- Joins a robot's forearm reducer to its wrist and lets two nested drive shafts through. Lengths run backward from the wrist centre, on the forearm's axis.
- Front, at 148 mm: the wrist's 80 mm spigot, 4 mm long, and sixteen M6 threads on a 116 mm circle, in four groups round 45°, 135°, 225° and 315° (±6° and ±18°). One 6 mm pin on the same circle at 0°, which is on the left looking forward.
- Rear, at 399 mm: the reducer's 92 mm output, with eight M6 screws coming from behind on a 72 mm circle, 14 mm into this part.
- A 25 mm shaft runs at the rear in a 25 × 37 × 7 bearing that must float 0.5 mm each way, with a 25 × 33 × 6 lip seal.
- A gauge pin below feels for zero at 392 mm.
- Worst load: 4.5 kN across, 303 mm ahead of the wrist centre.
- Outside at most 140 mm. Hosed down. 1,500 a year.

Weight this far out loads every joint behind it, so the part is a hollow A356 casting. It narrows from about 130 mm at the rear to 103 mm at the waist and widens to 132 mm at the front. From the rear to the waist the wall is 7 to 8 mm, which a sand mould fills well.

At the waist, 4.5 kN × 557 mm bends a section of about 50,000 mm³: 50 MPa, low for heat-treated A356.

The front screws must enter from behind, so four outside pockets make room for their heads, with ribs between them. One core forms the bore, and the two mould halves form the pockets. Square faces under the heads would not leave the sand cleanly, and a face left as cast seats a screw badly. So these faces are cast with 2° of draft and 3 to 5 mm of stock, then milled square from outside, 14 mm behind the front face. To clear the heads, the cutter goes up to 2 mm into each pocket's floor.

The rear has a 22 mm thick end wall, deep enough for the M6 threads, the bearing and the seal. The bearing's seat is 8 mm deep for a 7 mm ring, which gives the float. An O-ring groove surrounds it. Both ends are milled, and a 90° cone, 1.5 mm deep, marks zero.

Metal on metal alone would let hose water creep past the front spigot to the shafts. So the milled front face gets a bead of flange sealant, laid inside the ring of screws, when the wrist is fitted.

The model, in CadQuery:

```python
"""Forearm tube. The origin is the wrist centre. X points forward, so the part lies at negative x; Z points up, and 0° is toward +Y."""

import math
import cadquery as cq

FOREARM = 860
PITCH = {3: 0.5, 4: 0.7, 5: 0.8, 6: 1, 8: 1.25, 10: 1.5, 12: 1.75, 16: 2, 20: 2.5}
CLEAR = {3: 3.4, 4: 4.5, 5: 5.5, 6: 6.6, 8: 9, 10: 11, 12: 13.5, 16: 17.5, 20: 22}
BEARINGS = {6000: (10, 26, 8), 6200: (10, 30, 9), 6205: (25, 52, 15), 6800: (10, 19, 5), 6805: (25, 37, 7), 6807: (35, 47, 7), 6901: (12, 24, 6)}  # all sealed, 2RS
DOWEL_LENGTH = {3: 8, 4: 8, 6: 12, 12: 24}
FOREARM_LIP_OUTER, FOREARM_LIP_WIDTH = 33, 6
STOCK = 3
A4_GEAR_CARRIER, A4_GEAR_OUT, A4_GEAR_OUT_PCD, A4_GEAR_OUT_COUNT = 92, 41, 72, 8
NOTCH = 1.5


def polar(r, angle):
    return r * math.cos(math.radians(angle)), r * math.sin(math.radians(angle))


def ring(pcd, count):
    return [polar(pcd / 2, 360 * k / count) for k in range(count)]


def spun(profile):
    """A solid of revolution about X; a point (x, r, radius) is rounded."""
    sketch = cq.Sketch().polygon([p[:2] for p in profile + profile[:1]])
    for x, r, radius in (p for p in profile if len(p) == 3):
        sketch = sketch.reset().vertices(cq.selectors.NearestToPointSelector((x, r, 0))).fillet(radius)
    return cq.Workplane("XY").placeSketch(sketch.reset()).revolve(360, (0, 0, 0), (1, 0, 0))


LEAD_IN = 0.6
CORD, GLAND_W, GLAND_DEPTH = 3, 4, 2.3  # squeezed 23%, filled 77%
TIP = math.tan(math.radians(20))


def seat(d, floor, top, fit=False):
    """A round seat about X, open at its top; a fit has a lead-in."""
    r = d / 2
    if fit:
        mouth = [(top - math.copysign(LEAD_IN, top - floor), r), (top, r + LEAD_IN)]
    else:
        mouth = [(top, r)]
    return spun([(floor, 0), (floor, r), *mouth, (top, 0)])


POCKET_ANGLES = (45, 135, 225, 315)
NECK_DOWEL = (58, 0)
A4_FACE = 420
A4_GAUGE_X = 468
A4_OUT = A4_FACE + A4_GEAR_OUT - FOREARM
NECK_FACE, NECK_R, NECK_SPIGOT = -148, 66, 80
TUBE_WAIST, TUBE_COLLAR = -245, NECK_FACE - 22
TUBE_SCREWS = [polar(58, a + b) for a in POCKET_ANGLES for b in (-18, -6, 6, 18)]
TUBE_SCREW_SEAT = NECK_FACE - 14
TUBE_FLOAT = 0.5  # a bearing in the wrist locates the 25 mm shaft; the outer ring of the rear bearing slides so far each way in an H7 seat
TUBE_SEAT_FLOOR = A4_OUT + BEARINGS[6805][2] + 2 * TUBE_FLOAT


def screw_pockets(floor_r, start, end):
    """Four pockets between four ribs, for the heads of a ring of screws."""
    ribs = cq.Workplane("YZ", origin=(start - 10, 0, 0))
    depth = end - start + 10
    return (
        spun([(end, floor_r), (start + 8, floor_r, 7), (start - 8, floor_r + 30), (end, floor_r + 30)])
        .cut(ribs.rect(28, 200).extrude(depth))
        .cut(ribs.polyline([(-100, -13), (0, -16), (100, -13), (100, 13), (0, 16), (-100, 13)]).close().extrude(depth))
    )


def cast_pockets():
    """The screw pockets as the mould leaves them: their front faces carry stock, and lean forward from the parting plane at y = 0, as draft."""
    rim = TUBE_SCREW_SEAT - STOCK
    root = rim - NECK_R * math.tan(math.radians(2))
    front = (
        cq.Workplane("XY")
        .polyline([(root, 0), (rim, -NECK_R), (NECK_FACE, -NECK_R), (NECK_FACE, NECK_R), (rim, NECK_R)])
        .close()
        .extrude(NECK_R, both=True)
    )
    return screw_pockets(51.5, TUBE_SCREW_SEAT - 40, TUBE_SCREW_SEAT).cut(front)


def tube_skin():
    return spun([
        (A4_OUT - 6, 0), (A4_OUT - 6, 65.5), (TUBE_WAIST, 50, 150), (TUBE_COLLAR, NECK_R, 40),
        (NECK_FACE + STOCK, NECK_R), (NECK_FACE + STOCK, 0),
    ]).cut(cast_pockets())


def tube_room():
    return spun([
        (A4_OUT - 20, 0), (A4_OUT - 20, 14), (A4_OUT + 22, 14), (A4_OUT + 22, 56, 8), (TUBE_WAIST, 43, 100),
        (NECK_FACE - 28, 44, 10), (NECK_FACE - 16, 36), (NECK_FACE + 20, 36), (NECK_FACE + 20, 0),
    ])


def carrier_screws():
    """Tapped M6 holes, 16 deep, with the core drilled on."""
    r, end = 6 / 2, A4_OUT + 16
    core, deep = r - PITCH[6] / 2, end + 2.5 * PITCH[6]
    tool = spun([(A4_OUT, 0), (A4_OUT, r), (end, r), (end, core), (deep, core), (deep + core * TIP, 0)])
    return [tool.translate((0, y, z)) for y, z in ring(A4_GEAR_OUT_PCD, A4_GEAR_OUT_COUNT)]


def gland():
    """An O-ring's groove in the carrier's face, round a bore of 46."""
    r = (46 + CORD) / 2
    return cq.Workplane("YZ", origin=(A4_OUT, 0, 0)).circle(r + GLAND_W / 2).circle(r - GLAND_W / 2).extrude(GLAND_DEPTH)


def neck_screws():
    return cq.Workplane("YZ", origin=(NECK_FACE, 0, 0)).pushPoints(TUBE_SCREWS).circle(CLEAR[6] / 2).extrude(-17)


def dowel_hole():
    r, end = 6 / 2, NECK_FACE - DOWEL_LENGTH[6] / 2 - 0.5
    return spun([(NECK_FACE, 0), (NECK_FACE, r), (end, r), (end - r * TIP, 0)]).translate((0, *NECK_DOWEL))


def notch():
    """A cone of 90 degrees: the tip of a countersink."""
    top = -(64.3 + 4.5 - NOTCH)
    return (
        cq.Workplane("XZ", origin=(A4_GAUGE_X - FOREARM, 0, 0))
        .polyline([(0, top), (4, top), (4, top + 0.5), (0, top + 4.5)])
        .close()
        .revolve(360, (0, 0, 0), (0, 1, 0))
    )


def screw_faces():
    """The faces under the screw heads are milled from outside, pocket by pocket"""
    floor, top = 49.5, NECK_R + 1
    tool = (
        cq.Workplane("XY", origin=(TUBE_SCREW_SEAT - 5, 0, floor))
        .rect(10, 56)
        .extrude(top - floor)
        .edges("|Z")
        .fillet(4)
    )
    return [tool.rotate((0, 0, 0), (1, 0, 0), a - 90) for a in POCKET_ANGLES]


part = tube_skin().cut(tube_room())

rear = [
    seat(136, A4_OUT - 3, A4_OUT - 8),  # rear face
    seat(A4_GEAR_CARRIER, A4_OUT, A4_OUT - 3, fit=True),  # carrier seat
    seat(BEARINGS[6805][1], TUBE_SEAT_FLOOR, A4_OUT, fit=True),  # bearing seat
    seat(31, A4_OUT + 26, TUBE_SEAT_FLOOR),  # shaft way
    seat(FOREARM_LIP_OUTER, TUBE_SEAT_FLOOR + FOREARM_LIP_WIDTH + 1, TUBE_SEAT_FLOOR, fit=True),  # seal seat
    *carrier_screws(),
    gland(),
]
neck = [
    seat(138, NECK_FACE, NECK_FACE + 5),  # the neck face takes flange sealant inside its screws
    seat(NECK_SPIGOT, NECK_FACE - 5, NECK_FACE, fit=True),  # neck seat
    neck_screws(),
    dowel_hole(),
]

for tool in [*rear, *neck, notch(), *screw_faces()]:
    part = part.cut(tool, clean=False)

result = part
```
